At the drive end of a motor, this shield centres the driven machine, carries the locating bearing and keeps out dust and hosed water. From the flange seat backwards, the machine needs a 300 mm rim, a 230 mm spigot standing 4 mm forward and four 15 mm holes on a 265 circle at 45 degrees; the frame's face is at 32 mm, with a 176 H7 register and three M8 threads at radius 96, at 0, 120 and 240 degrees from the top; a 35 x 80 x 21 bearing starts at 14, held both ways, with a 35 x 52 x 7 lip seal in front of it. Coil ends fill radii 54 to 81 from 20 mm backwards and rotor blades turn within radius 49 from 46 mm, while the bearing passes on 1,750 N sideways and 900 N of rearward thrust; we need 20,000 a year.

Three jobs meet here, so one grey iron sand casting joins flange, hub and skirt, and no joint between them can shift the bearing. The register and bearing seat are turned in one chucking, so they share an axis.

The hub runs back to 43 mm at a radius of 47, inside the coil ends and 3 mm short of the rotor's blades. A web only 7 mm thick, from 9 to 16 mm, joins it to the skirt and stays 4 mm clear of the coils. The bearing rests on a shoulder in front and a circlip behind; the thrust puts 900 / 449 = 2 MPa on the groove's wall.

Bolt seats are sunk to 9.5 mm, so that heads and lock washers stay 2 mm behind the flange seat and clear the driven machine. The web is too thin to feed the 22 mm bosses and the hub as they freeze, so the mould needs risers and chills there.

CAD program (build123d, mm):

```python
"""Flange shield."""

from math import cos, radians, sin, sqrt, tan
from build123d import *

DRAFT = tan(radians(1.5))
EDGE = 0.5  # chamfer on the machined edges that a hand meets
FLANGE_R, FLANGE_T, SPIGOT_R, SPIGOT_H = 150, 13, 115, 4
FLANGE_CIRCLE, FLANGE_HOLE = 265, 15
DISH_R, DISH_X, DISH_T, NOSE_R, NOSE_X = 106, 9, 7, 33, 2
FRAME_X0 = 32
FRAME_R = 94
FIN_R = 108
FIN_T = 4.4  # only fin()'s default: this part has no fins, and its bosses are LUG_W thick
LUG_W = 20
LUG_ANGLES = (0, 120, 240)
BOLT_R = 96
BOLT_HOLE = 9
BOLT_SEAT_X = 9.5
SPOT_D = 22
REGISTER_R, REGISTER_L, REGISTER_PLAY, SKIRT_R = 88, 4, 0.005, 84.5  # H7/j6
FRONT_X = 14
FRONT_R = 40
FRONT_W = 21
FRONT_HUB_R = 47
SEAL_R = 26
SEAL_DEPTH = 7.5
SEAL_STOP_R = 24
SEAL_LEAD = (1.1, 0.4)
ABUT_R = 35
HUB_GROOVE = (41.75, 2.65)
FRONT_HUB_X = 43


def clock(r, angle):
    """y and z at an angle from the top."""
    return -r * sin(radians(angle)), r * cos(radians(angle))


BOLTS = [clock(BOLT_R, a) for a in LUG_ANGLES]
FLANGE_HOLES = [clock(FLANGE_CIRCLE / 2, a) for a in range(45, 360, 90)]


def outline(*corners):
    """A polygon through (u, v), or (u, v, radius) where the corner is rounded."""
    points = [c[:2] for c in corners]
    clockwise = sum(a[0] * b[1] - b[0] * a[1] for a, b in zip(points, points[1:] + points[:1])) < 0
    with BuildSketch() as shape:
        Polygon(*(points[::-1] if clockwise else points), align=None)
        for u, v, r in (c for c in corners if len(c) == 3):
            fillet(shape.vertices().sort_by_distance((u, v, 0))[0], r)
    return shape.sketch


def across(x):
    return Plane.YZ.offset(x)


def fin(offset, angle=0, thick=FIN_T, tip=None, corner=2, depth=36):
    """Section of a tapered fin or lug that points up, then turned by angle."""
    tip = tip or sqrt(FIN_R**2 - offset**2)
    root = thick / 2 + depth * DRAFT
    return Rot(0, 0, angle) * outline((offset - root, tip - depth), (offset + root, tip - depth),
                                      (offset + thick / 2, tip, corner), (offset - thick / 2, tip, corner))


def seal_seat(face, way):
    """(x, r) from a hub's outer face inward: lead-in, seat and shoulder."""
    (long, wide), floor = SEAL_LEAD, face + way * SEAL_DEPTH
    return [(face, SEAL_R + wide), (face + way * long, SEAL_R), (floor, SEAL_R), (floor, SEAL_STOP_R)]


def bolt_boss(angle):
    return across(FRAME_X0) * fin(0, angle, LUG_W, BOLT_R + LUG_W / 2, 8, 19)


machined = True

back, register, clip = DISH_X + DISH_T, REGISTER_R - REGISTER_PLAY, FRONT_X + FRONT_W
with BuildPart() as shield:
    for angle in LUG_ANGLES:  # bolt bosses
        extrude(bolt_boss(angle), FLANGE_T - FRAME_X0, taper=-2)
    revolve(outline((NOSE_X, 0), (NOSE_X, NOSE_R), (DISH_X, NOSE_R + 2, 3), (DISH_X, DISH_R - 0.6, 3), (-SPIGOT_H, DISH_R),
                    (-SPIGOT_H, SPIGOT_R - 0.5), (0.5 - SPIGOT_H, SPIGOT_R), (0, SPIGOT_R), (0, FLANGE_R), (FLANGE_T, FLANGE_R),
                    (FLANGE_T, SPIGOT_R + 2, 3), (back, SPIGOT_R - 3, 3), (back, FRAME_R + 0.5, 3), (FRAME_X0, FRAME_R), (FRAME_X0, register),
                    (FRAME_X0 + REGISTER_L - 0.5, register), (FRAME_X0 + REGISTER_L, register - 0.5), (FRAME_X0 + REGISTER_L, SKIRT_R),
                    (back, SKIRT_R - 0.7, 4), (back, FRONT_HUB_R + 0.7, 4), (FRONT_HUB_X, FRONT_HUB_R), (FRONT_HUB_X, 0)), Axis.X)
    if machined:
        chamfer(shield.edges().filter_by(GeomType.CIRCLE).filter_by(lambda arc: round(arc.radius, 2) in (NOSE_R, DISH_R, FLANGE_R)), EDGE)
        revolve(outline((NOSE_X, 0), *seal_seat(NOSE_X, 1), (FRONT_X - 1, SEAL_STOP_R), (FRONT_X - 1, ABUT_R), (FRONT_X, ABUT_R), (FRONT_X, FRONT_R),
                        (clip, FRONT_R), (clip, HUB_GROOVE[0]), (clip + HUB_GROOVE[1], HUB_GROOVE[0]), (clip + HUB_GROOVE[1], FRONT_R),
                        (FRONT_HUB_X - 0.5, FRONT_R), (FRONT_HUB_X, FRONT_R + 0.5), (FRONT_HUB_X, 0)), Axis.X, mode=Mode.SUBTRACT)
        with Locations(Plane.ZY, across(FLANGE_T)), Locations(*FLANGE_HOLES):
            CounterSinkHole(FLANGE_HOLE / 2, FLANGE_HOLE / 2 + EDGE, FLANGE_T, 90)
        with Locations(across(0)), Locations(*BOLTS):
            Hole(BOLT_HOLE / 2)
            Hole(SPOT_D / 2, BOLT_SEAT_X)

result = shield.part
```
